- The forearm of a cord-worked arm prosthesis: it carries wrist and hook from the elbow. x counts from the elbow axis.
- Elbow: two steel straps, 3 thick, inner faces 53 apart, tapering from 20 to 11 wide and ending at x = 63.5. M3 threads at x = 40.5, 47.5 and 57.
- On the outer strap, the threads at 40.5 and 47.5 also hold a cord bracket, which needs a flat seat.
- The elbow's cover is 26 in radius and 52 wide. At 135° of bend the upper arm's 62 mm round rim comes down between the sides.
- Wrist: 44 mm spigot from x = 201 to 223, then a 50 mm rim. Three radial M3 threads at x = 213.
- A lock cable enters on the inner side near x = 84; a cord clip with two M3 screws sits near x = 168, about 42° outward from the front. From there the cord's housing enters the wrist's 50 mm rim from the front, at x = 223.7 and about 8 mm inward of the middle, with a 4 mm ferrule that needs room in the shell's end.
- Load: 1 kg at x = 378. Sweat, daily knocks. 10 a year.

Bending isn't the problem. At x = 64, where the tube is whole, 1 kg gives 9.81 × 0.314 = 3.1 N m; on a 2 mm wall of about 28 mm radius that is below 1 MPa. Fit at both ends decides the shape, and PA12 sintered from powder follows it without a mould.

The shell slides over both straps into pockets with 0.2 mm play at the straps' edges and inner faces, none at the outer ones, and at least 1.3 mm of wall round them. Only beside the elbow's cover and in the notches named below are they open to the inside. Three countersunk screws and the bracket's two hold it there. The elbow end is hollowed for the cover and for the bent upper arm, with 0.8 mm to spare in the swing. A notch inside each cheek, from x = 27 to 34, clears the rim in the last position.

Toward the hand it tapers from about 63 to 50 wide. The last 18 mm are thickened and bored to 44.2 for the wrist. A long slot lets the lock cable slant in without a kink, and a raised pad holds threaded inserts for the clip.

The model, in CadQuery:

```python
"""Right forearm shell."""

import math
import cadquery as cq

FOREARM = 227  # elbow axis to wrist face
WRIST_TURN = 2
CLEARANCE = 3.4
SUNK_HEAD = 6.72  # ISO 10642: across
PRINT_PLAY = 0.2  # a side, round what goes into a printed piece
INSERT_D, INSERT_L = 4, 4  # heat-set
FERRULE_D = 4
RETAINER_L = 14
RETAINER_D = 7
RETAINER_SCREW = 7.5
RETAINER_SCREWS = [(-3.5, RETAINER_SCREW), (3.5, RETAINER_SCREW)]
FOREARM_ROWS = [(16, -31.5, 31.5, -27, 19, 3), (62, -31.5, 31.5, -31, 19, 2.9), (110, -29.5, 29.5, -32, 20, 2.3),
                (170, -26.5, 26.5, -29, 23, 2), (205, -25.2, 25.2, -25.5, 25, 2), (223, -25, 25, -25, 25, 2)]
FOREARM_WALL = 2
SWING_PLAY = 0.8
BASE_D = 62
BASE_TO = -27.5
LOCKING_RANGE = (10, 135)
ELBOW_CAP_R = 26
ELBOW_CAP_HALF = 26
STRAP_IN, SIDE_STRAP_T, SIDE_STRAP_L, SIDE_STRAP_D, SIDE_STRAP_SCREWS = 26.5, 3, 58, (20, 11), (40.5, 47.5, 57)
FOREARM_RETAINER_X, FOREARM_RETAINER_ROLL, FOREARM_RETAINER_SPIN = 168, 42, 18  # rolled from the front outward, and turned toward the cord's way into the wrist
FOREARM_ENTRY, FOREARM_ENTRY_WAY = (84, 29, 3), (1, -0.4, -0.1)
FOREARM_SLOT_ENDS, FOREARM_SLOT_W = (-6, 5), 5  # the wrist lock's cable slants in through a slot that is square to the wall
STRAP_SHEATH, CHEEK_TOP, CHEEK_END = 1.3, 11.5, 30  # the least wall round each strap's pocket; the cheeks beside the elbow end in a flat
RIM_RELIEF = (27, 34)  # from, to: a notch inside each cheek clears the upper arm's rim at full bend
WRIST_D = 50
WRIST_SPIGOT_D = 44
WRIST_BACK = -26
WRIST_UNIT_SCREW_Z, WRIST_UNIT_SCREW_ANGLES = -14, (60, 180, 300)
CORD_DRUM = (12, 11, 6)
CORD_WAY_D = 2.4
CORD_IN = (355, -3.3, 0)


def polar(r, angle):
    return r * math.cos(math.radians(angle)), r * math.sin(math.radians(angle))


def along_y(y):
    """The plane at y that looks along y, which leaves its own y along -z."""
    return cq.Plane((0, y, 0), (1, 0, 0), (0, 1, 0))


def oblong(plane, x0, x1, y0, y1, depth, r=0):
    """A block on plane, with its upright edges rounded by r."""
    block = cq.Workplane(plane).moveTo((x0 + x1) / 2, (y0 + y1) / 2).rect(x1 - x0, y1 - y0).extrude(depth)
    return block.edges(cq.selectors.ParallelDirSelector(plane.zDir)).fillet(r) if r else block


def disc_x(d, x, depth):
    return cq.Workplane("YZ", origin=(x, 0, 0)).circle(d / 2).extrude(depth)


def slot(plane, a, b, width, far_width=None):
    """Round ends about a and b, joined by their tangents."""
    ra, rb = width / 2, (far_width or width) / 2
    on = math.degrees(math.atan2(b[1] - a[1], b[0] - a[0]))
    lean = math.degrees(math.acos((ra - rb) / math.dist(a, b)))

    def rim(centre, r, turn):
        u, v = polar(r, on + turn)
        return centre[0] + u, centre[1] + v

    return (
        cq.Workplane(plane)
        .moveTo(*rim(a, ra, -lean))
        .lineTo(*rim(b, rb, -lean))
        .threePointArc(rim(b, rb, 0), rim(b, rb, lean))
        .lineTo(*rim(a, ra, lean))
        .threePointArc(rim(a, ra, 180), rim(a, ra, -lean))
        .close()
    )


def drilled(plane, spots, d, depth):
    return cq.Workplane(plane).pushPoints(spots).circle(d / 2).extrude(-depth)


def countersunk(place, depth, proud=0):
    """A clearance hole for an ISO 10642 head, flush with the face; proud: stock that may stand above it."""
    profile = [(0, proud), (SUNK_HEAD / 2 + proud, proud), (CLEARANCE / 2, -(SUNK_HEAD - CLEARANCE) / 2), (CLEARANCE / 2, -depth), (0, -depth)]
    hole = cq.Workplane("XZ").polyline(profile).close().revolve(360, (0, 0), (0, 1))
    return cq.Workplane(obj=hole.val().moved(place))


def smooth_rows(rows, count):
    """count rows at even steps, on curves that pass through the given ones and never overshoot them."""
    steps = [math.hypot(b[0] - a[0], max(abs(v - u) for u, v in zip(a[1:5], b[1:5]))) for a, b in zip(rows, rows[1:])]
    rates = [[(v - u) / h for u, v in zip(a, b)] for a, b, h in zip(rows, rows[1:], steps)]
    slopes = [rates[0], *([2 * p * q / (p + q) if p * q > 0 else 0 for p, q in zip(a, b)] for a, b in zip(rates, rates[1:])), rates[-1]]
    out = []
    for i in range(count):
        s, k = i * sum(steps) / (count - 1), 0
        while k < len(steps) - 1 and s > steps[k]:
            s, k = s - steps[k], k + 1
        t, h = s / steps[k], steps[k]
        out.append([(1 + 2 * t) * (1 - t) ** 2 * a + t * (1 - t) ** 2 * h * p + t * t * (3 - 2 * t) * b + t * t * (t - 1) * h * q
                    for a, b, p, q in zip(rows[k], rows[k + 1], slopes[k], slopes[k + 1])])
    return out


def full_round(angle, n):
    """A point of a unit superellipse: n is 2 for a circle, 3 for a full section, 6 for nearly a square."""
    c, s = polar(1, angle)
    r = (abs(c) ** n + abs(s) ** n) ** (-1 / n)
    return r * c, r * s


def sculpted(rows, wall=0, count=16):
    """A smooth solid along x through rows (x, y0, y1, z0, z1, n); with wall, the room inside it, which runs 1 past both ends."""
    rows, wires = smooth_rows(rows, count), []
    for k, (x, y0, y1, z0, z1, n) in enumerate(rows):
        a, b = rows[max(k - 1, 0)], rows[min(k + 1, count - 1)]
        y0, y1, z0, z1 = (v + sign * wall * math.hypot(1, (b[i] - a[i]) / (b[0] - a[0])) for i, (v, sign) in enumerate(zip((y0, y1, z0, z1), (1, -1, 1, -1)), 1))
        x += bool(wall) * ((k == count - 1) - (k == 0))
        points = [cq.Vector(x, (y0 + y1 + u * (y1 - y0)) / 2, (z0 + z1 + v * (z1 - z0)) / 2) for u, v in (full_round(-67.5 + 22.5 * i, n) for i in range(16))]
        wires.append(cq.Wire.assembleEdges([cq.Edge.makeSpline(points, periodic=True, parameters=list(range(17)))]))
    return cq.Workplane(obj=cq.Solid.makeLoft(wires))


def retainer_pad(plane, depth):
    return oblong(plane, -RETAINER_L / 2 - 1, RETAINER_L / 2 + 1, -RETAINER_D / 2, RETAINER_SCREW + 4.5, depth, 2)


def arm_room(bend, d, start):
    """The upper arm's round at full bend, in the forearm's frame."""
    return disc_x(d, start - 120, 120).rotate((0, 0, 0), (0, 1, 0), bend)


STRAP_OUT = STRAP_IN + SIDE_STRAP_T


def side_strap(y, depth, play=0):
    return slot(along_y(y), (0, 0), (SIDE_STRAP_L, 0), *(d + 2 * play for d in SIDE_STRAP_D)).extrude(depth)


def right_forearm_body(wall=0):
    half = ELBOW_CAP_HALF + 0.4 + wall
    elbow_room = (
        slot(along_y(-half), (0, 0), (BASE_TO - 20, 0), 2 * (ELBOW_CAP_R + SWING_PLAY + wall), BASE_D + 8 + 2 * wall)
        .extrude(2 * half)
        .intersect(oblong(along_y(-half), BASE_TO - 1 - wall, 40, -60, 60, 2 * half))
        .rotate((0, 0, 0), (0, 1, 0), LOCKING_RANGE[1])
    )
    return (
        sculpted(FOREARM_ROWS, wall, 10)
        .cut(arm_room(LOCKING_RANGE[1], BASE_D + 2 * (SWING_PLAY + wall), BASE_TO + 1 + wall))
        .cut(elbow_room)
    )


RIGHT_SHELL_SIDE = FOREARM_ROWS[0][2]
LIFT_FACE = cq.Plane((0, -RIGHT_SHELL_SIDE - 0.5, 0), (1, 0, 0), (0, -1, 0))  # over the outer strap: x along the forearm, y to its front
LIFT_SCREWS = [(x, 0) for x in SIDE_STRAP_SCREWS[:2]]
STRAP_SCREW_FACES = [cq.Plane((x, s * RIGHT_SHELL_SIDE, 0), (1, 0, 0), (0, s, 0)).location
                     for s, xs in ((-1, SIDE_STRAP_SCREWS[2:]), (1, SIDE_STRAP_SCREWS[::2])) for x in xs]


def forearm_retainer_face(body):
    up, outward = polar(1, FOREARM_RETAINER_ROLL)
    start, out = cq.Vector(FOREARM_RETAINER_X, 0, 0), cq.Vector(0, -outward, up)
    inside = cq.Edge.makeLine(start, start + out * 100).intersect(body.val())
    hit = max((v.Center() for v in inside.Vertices()), key=lambda p: p.dot(out))
    face = body.val().facesIntersectedByLine(start.toTuple(), out.toTuple(), direction="AlongAxis")[-1]
    normal = face.normalAt(hit).normalized()
    normal = normal * math.copysign(1, normal.dot(out))
    return cq.Plane(hit + normal, cq.Vector(-1, 0, 0) + normal * normal.x, normal).rotated((0, 0, FOREARM_RETAINER_SPIN))


# the wrist unit's frame: its z laid along x
WRIST_UNIT_FRAME = cq.Location((FOREARM, 0, 0), (1, 0, 0), WRIST_TURN) * cq.Plane((0, 0, 0), (0, 1, 0), (1, 0, 0)).location
WRIST_UNIT_SCREWS = [WRIST_UNIT_FRAME * cq.Plane((*polar(WRIST_D / 2, angle), WRIST_UNIT_SCREW_Z), (0, 0, 1), (*polar(1, angle), 0)).location
                     for angle in WRIST_UNIT_SCREW_ANGLES]


def cord_way(angle, z, rise, onward):
    """From the cord drum inside the wrist outward along z; onward is 1 the way the cord runs to the hook, and -1 against it."""
    level_part, up = polar(1, rise)
    return cq.Plane((*polar((CORD_DRUM[0] + CORD_WAY_D) / 2, angle), z), (*polar(1, angle), 0), (*polar(level_part, angle - 90 * onward), up))


WAY_IN = cord_way(*CORD_IN, -1)

body = right_forearm_body()
retainer_face = forearm_retainer_face(body)

room = right_forearm_body(FOREARM_WALL).cut(disc_x(60, FOREARM + WRIST_BACK + 4, 40))
for s in (-1, 1):
    room = room.cut(oblong(along_y(s * (STRAP_IN - 1.5)), 0, SIDE_STRAP_L + 8, -10.5, 10.5, s * 10, 3))
room = room.cut(retainer_pad(retainer_face, -INSERT_L - 1.5))

sheaths = (
    side_strap(STRAP_IN, SIDE_STRAP_T + STRAP_SHEATH, PRINT_PLAY + STRAP_SHEATH)
    .edges(">Y")
    .fillet(STRAP_SHEATH)
    .cut(disc_x(100, FOREARM_ROWS[0][0], -40))
    .mirror("XZ", union=True)
)

shell = (
    body.union(sheaths)
    .union(retainer_pad(retainer_face, -INSERT_L - 1))
    .union(oblong(LIFT_FACE, LIFT_SCREWS[0][0] - 4.5, LIFT_SCREWS[1][0] + 4.5, -4.5, 11, -4, 2))
    .cut(room)
)
for s in (-1, 1):  # it slides on over both straps
    shell = shell.cut(side_strap(s * (STRAP_IN - 0.2), s * (SIDE_STRAP_T + 0.2), PRINT_PLAY))
for at in STRAP_SCREW_FACES + WRIST_UNIT_SCREWS:
    shell = shell.cut(countersunk(at, 6.5, proud=0.5))

slot_ends = [cq.Vector(*FOREARM_ENTRY) + cq.Vector(*FOREARM_ENTRY_WAY) * along for along in FOREARM_SLOT_ENDS]
shell = (
    shell.cut(drilled(LIFT_FACE, LIFT_SCREWS, CLEARANCE, 7))
    .cut(disc_x(WRIST_SPIGOT_D + 0.2, FOREARM + WRIST_BACK - 1, 40))
    .cut(slot(along_y(0), *((p.x, -p.z) for p in slot_ends), FOREARM_SLOT_W).extrude(2 * RIGHT_SHELL_SIDE))
    .cut(cq.Workplane("XY", origin=(0, 0, CHEEK_TOP)).rect(2 * CHEEK_END, 4 * RIGHT_SHELL_SIDE).extrude(CHEEK_TOP))
    .cut(oblong(cq.Plane.XY(), *RIM_RELIEF, STRAP_SHEATH - STRAP_OUT, STRAP_OUT - STRAP_SHEATH, CHEEK_TOP))
    .cut(cq.Workplane(cq.Plane(WRIST_UNIT_FRAME * WAY_IN.location)).circle((FERRULE_D + 1) / 2).extrude(WRIST_D))
    .cut(drilled(retainer_face, RETAINER_SCREWS, INSERT_D, 8))
)

result = shell
```
